- Upper half of the clamp that holds a drone's arm at its root, under the deck. 400 a year.
- Datum: the deck's underside, at the clamp's middle. The arm is a carbon tube 16 mm in diameter, its axis 19.5 mm below the deck.
- A lower half supports the tube from beneath. Its top face is 20 mm below the deck, and the two halves must not touch.
- Two M3 bolts come up through the lower half and the tube, 10 mm either side of the middle along the tube, and go on through the deck to nuts.
- With the deck and nuts removed, the arm must stay clamped.
- Worst load: a hard landing, 33 N m in the vertical plane at the middle.
- Room: 24 mm wide, and 19 mm from the middle toward the motor.
- Outdoor use; weight matters.

The arm has to stay fast without the deck, so this half carries the thread. Each bolt hole is M3 for the 7 mm next to the deck and opens to 3.4 mm below that, so the bolt pulls only on the far end.

I mill it from 6061: 36 mm along the tube, 22 mm wide and 19 mm high. That leaves 1 mm to the lower half, and the bolts squeeze the tube rather than the two blocks. Over 36 mm the 33 N m becomes a couple of about 1.4 kN on a 24 mm lever. Spread over half the saddle, 18 × 16 mm, that is a mean of just under 5 MPa on the carbon. The lever assumes a pressure that rises evenly from the middle, so the peak at the saddle's ends is twice that, about 10 MPa. The laminate bears some 100 MPa across its fibres.

A pocket 12 × 17 mm and 9 mm deep, open toward the deck, takes out metal between the bolts. It leaves 2.5 mm over the tube and at the sides, and 2.3 mm to each bolt hole.

The model, in build123d:

```python
"""Upper clamp. Tapped, so that the arms stay fast when the deck is off.

Drawn upside down: the deck's underside is Z = 0, and Z runs down to the tube, which lies along X.
"""

from build123d import *

BODY_Z, BODY_H = 203, 43
DECK_Z = BODY_Z + BODY_H
M3 = 3
M3_CLEAR = 3.4
PLATE_T = 2
FLOOR_Z, CEILING_Z = BODY_Z + PLATE_T, DECK_Z - PLATE_T
TUBE_D = 16
BOLT_PITCH = 20
CLAMP_L, CLAMP_W, CLAMP_EDGE, CLAMP_GAP = 36, 22, 2, 1
CLAMP_H = (CEILING_Z - FLOOR_Z - CLAMP_GAP) / 2
CLAMP_POCKET, CLAMP_POCKET_R, CLAMP_THREAD = (12, 17, 9), 3.5, 7
CLAMP_HOLES = [(-BOLT_PITCH / 2, 0), (BOLT_PITCH / 2, 0)]


def raised(points, z):
    return [(x, y, z) for x, y in points]


thread = CLAMP_THREAD

with BuildPart() as clamp:
    with BuildSketch():
        RectangleRounded(CLAMP_L, CLAMP_W, CLAMP_EDGE)
    extrude(amount=CLAMP_H)
    with Locations((0, 0, CLAMP_H + CLAMP_GAP / 2)):
        Cylinder(TUBE_D / 2, CLAMP_L, rotation=(0, 90, 0), mode=Mode.SUBTRACT)
    with BuildSketch():
        RectangleRounded(*CLAMP_POCKET[:2], CLAMP_POCKET_R)
    extrude(amount=CLAMP_POCKET[2], mode=Mode.SUBTRACT)
    with Locations(*raised(CLAMP_HOLES, CLAMP_H)):
        Hole(M3 / 2)
        Hole(M3_CLEAR / 2, CLAMP_H - thread)

result = clamp.part
```
